- Leads a bundle of seven thin cables up a column, under a robot's turning neck.
- Datum: the neck's vertical axis; y points to the rear.
- The column's front face is at y = 32, 40 mm wide, with upright slots at x = ±10. The slots' mouths are 5.2 mm wide, between lips 1.8 mm thick, and they take M5 slot nuts.
- The bundle is 9 mm across, centred at x = -42, y = 6.5. Single leads are up to 3.5 mm thick.
- The leads are laid in after their plugs are fitted. At one of the two heights a 2.5 mm cable tie must anchor them, because the bundle above twists 45° each way.
- A servo comes out downward past the guide: keep x -17 to 37, y ±10 clear.
- Only hand tugs load it. Indoors. Yearly need: 40.

The guide reaches sideways and forward from the column, with an eye, a tie post and a slot key in one small piece. Sintered nylon makes that without a tool.

The eye has a 22 mm bore, so the 9 mm bundle lies loose in it, and its rims are chamfered. A 4.5 mm gap at the front admits the leads one by one, the thickest being 3.5 mm. Behind the bundle a 5 x 3 mm post stands 8 mm above the eye; the tie goes round post and cables.

A 4 mm back plate lies on the column. One M5 screw at x = 10 holds it. A 4.8 mm tongue in the other slot stops it from turning, so a second screw is not needed. The web runs diagonally from plate to eye and stays out of the servo's way.

The model, in CadQuery:

```python
"""Cable guide."""

import cadquery as cq

CLEAR = {2.2: 2.5, 2.5: 2.9, 3: 3.4, 3.5: 4.0, 4: 4.5, 5: 5.5}  # clearance holes
COLUMN_Y = 42
COLUMN_W = 40
COLUMN_T = 20
SLOT_W = 5.2
SLOT_LIP = 1.8
CORE_X = 10
GUIDE_X = -42
GUIDE_BORE = 22
GUIDE_GAP = 4.5
GUIDE_EYE_T = 6
GUIDE_T = 4
GUIDE_SCREW_UP = 14
POST_W, POST_Y, POST_H = 5, (11, 14), 8  # the post that the head's cables are tied to
UP = (True, True, False)

COLUMN_FACE = COLUMN_Y - COLUMN_T / 2

half = COLUMN_W / 2 - 3

arm = (
    cq.Workplane("XY")
    .polyline([
        (GUIDE_X + GUIDE_BORE / 2, 0),
        (0, COLUMN_FACE - 1),
        (-half, COLUMN_FACE - 1),
        (GUIDE_X, GUIDE_BORE / 2 - 1),
    ])
    .close()
    .extrude(GUIDE_EYE_T)
)
bore = cq.Workplane("XY", origin=(GUIDE_X, 0, 0)).circle(GUIDE_BORE / 2).extrude(GUIDE_EYE_T)
guide = (
    cq.Workplane("XY", origin=(GUIDE_X, 0, 0))
    .circle(GUIDE_BORE / 2 + 4)
    .extrude(GUIDE_EYE_T)
    .union(arm)
    .cut(bore)
    .edges("%CIRCLE")
    .filter(lambda e: e.radius() < GUIDE_BORE / 2 + 1)
    .chamfer(0.8)
)

# the cables are laid in from the front
gap = cq.Workplane("XY", origin=(GUIDE_X, -GUIDE_BORE / 2, 0)).box(GUIDE_GAP, GUIDE_BORE, 2 * GUIDE_EYE_T)
post = cq.Workplane("XY", origin=(GUIDE_X, sum(POST_Y) / 2, 0)).box(
    POST_W, POST_Y[1] - POST_Y[0], GUIDE_EYE_T + POST_H, centered=UP
)
plate = cq.Workplane("XY", origin=(0, COLUMN_FACE - GUIDE_T / 2, 0)).box(
    2 * half, GUIDE_T, GUIDE_SCREW_UP + 7, centered=UP
)
key = cq.Workplane("XY", origin=(-CORE_X, COLUMN_FACE, 0)).box(
    SLOT_W - 0.4, 2 * SLOT_LIP, GUIDE_SCREW_UP + 7, centered=UP
)
screw = (
    cq.Workplane("XZ", origin=(CORE_X, COLUMN_FACE, GUIDE_SCREW_UP))
    .circle(CLEAR[5] / 2)
    .extrude(GUIDE_T)
)

# the gap is cut shifted so that its back lies on the eye's centre line
gap = gap.translate((0, 0, 0))

result = guide.cut(gap).union(post).union(plate).union(key).cut(screw)
```
